Under a snow thrower's plastic control panel, this part carries the speed lever.

Datum: the lever's pivot axis, where it meets the stand's outer face; distances are outward, forward and up.
- Pivot: a shoulder screw, 10 mm with an M8 thread, clamped by a nut behind.
- A 2 mm steel gate plate lies flat on the same face, from 18 mm below the pivot to 95 mm above it, and stays there for good. The screw's shoulder passes through its 10.2 mm hole.
- The panel offers two 12 mm bosses for 6 mm screws. Their ends are 50 mm up, 50 mm inward, and 25 mm forward and back.
- The lever's cable arm reaches 40 mm forward and swings 22 degrees each way. The cable leaves downward; its sheath ends in an M6 adjuster, 11 mm outward, which must stay clear of the arm.
- Cable pull is up to 70 N.
- 50,000 a year, damp and cold.

Pivot, sheath and bosses lie on three levels, which a Z of sheet steel joins in one piece. I use 2.5 mm DC01, blanked and bent twice, with the gate welded on before zinc plating.

The top flange turns inward to the bosses. The outer face therefore stays flat, and the gate can run up past the bend. The foot turns outward, under the lever's arm, with its top 47.5 mm below the pivot; there the adjuster's thread clears the arm at full swing.

The lever is pulled down and the sheath pushes the foot up with the same 70 N. Both forces close inside this part, so the plastic panel hardly feels them.

The width follows from the holes: 11 mm past the rear screw and 10 mm past the sheath's hole, 86 mm in all. The pivot's hole is 8.2 mm, a close fit on the thread, so that the screw's shoulder clamps on the face and the lever doesn't wander against the gate.

The part in CadQuery (millimetres):

```python
"""Shift stand: x is outward, y forward, z up; the pivot's axis meets the outer face at (102, 0, 905)."""

import cadquery as cq

CLEAR = {5: 5.5, 6: 6.6, 8: 9}
SHIFT_ARM = 40
BOSS_Z = 955
POD_X = 106
POD_Y = 875
STICK_Z = 905
STICK_T = 4
STAND_X = POD_X - STICK_T / 2 - 2
STAND_T = 2.5
STAND_SCREWS = [(52, 850), (52, 900)]
STAND_FOOT = STICK_Z - 45 - STAND_T
SHEATH_X = STAND_X + 11

eyes = [SHIFT_ARM]
r_in = STAND_T  # inside radius of the bends
r_out = r_in + STAND_T

# The section of bent sheet: foot, upright and top flange
part = (
    cq.Workplane("XZ", origin=(0, -36, 0))
    .moveTo(SHEATH_X + 9, STAND_FOOT)
    .lineTo(STAND_X + r_in, STAND_FOOT)
    .tangentArcPoint((-r_in, r_in))
    .lineTo(STAND_X, BOSS_Z - r_out)
    .tangentArcPoint((-r_out, r_out))
    .lineTo(STAND_SCREWS[0][0] - 11, BOSS_Z)
    .lineTo(STAND_SCREWS[0][0] - 11, BOSS_Z - STAND_T)
    .lineTo(STAND_X - r_out, BOSS_Z - STAND_T)
    .tangentArcPoint((r_in, -r_in))
    .lineTo(STAND_X - STAND_T, STAND_FOOT + r_in)
    .tangentArcPoint((r_out, -r_out))
    .lineTo(SHEATH_X + 9, STAND_FOOT - STAND_T)
    .close()
    .extrude(-36 - max(36, eyes[-1] + 10))
)

# Round holes, right through
screw_holes = (
    cq.Workplane("XY")
    .pushPoints([(x, y - POD_Y) for x, y in STAND_SCREWS])
    .circle(CLEAR[6] / 2)
    .extrude(1000)
)
stick_hole = cq.Workplane("YZ", origin=(0, 0, STICK_Z)).circle(8.2 / 2).extrude(1000)
eye_holes = (
    cq.Workplane("XY")
    .pushPoints([(SHEATH_X, y) for y in eyes])
    .circle(CLEAR[6] / 2)
    .extrude(1000)
)

result = part.cut(screw_holes).cut(stick_hole).cut(eye_holes)
```
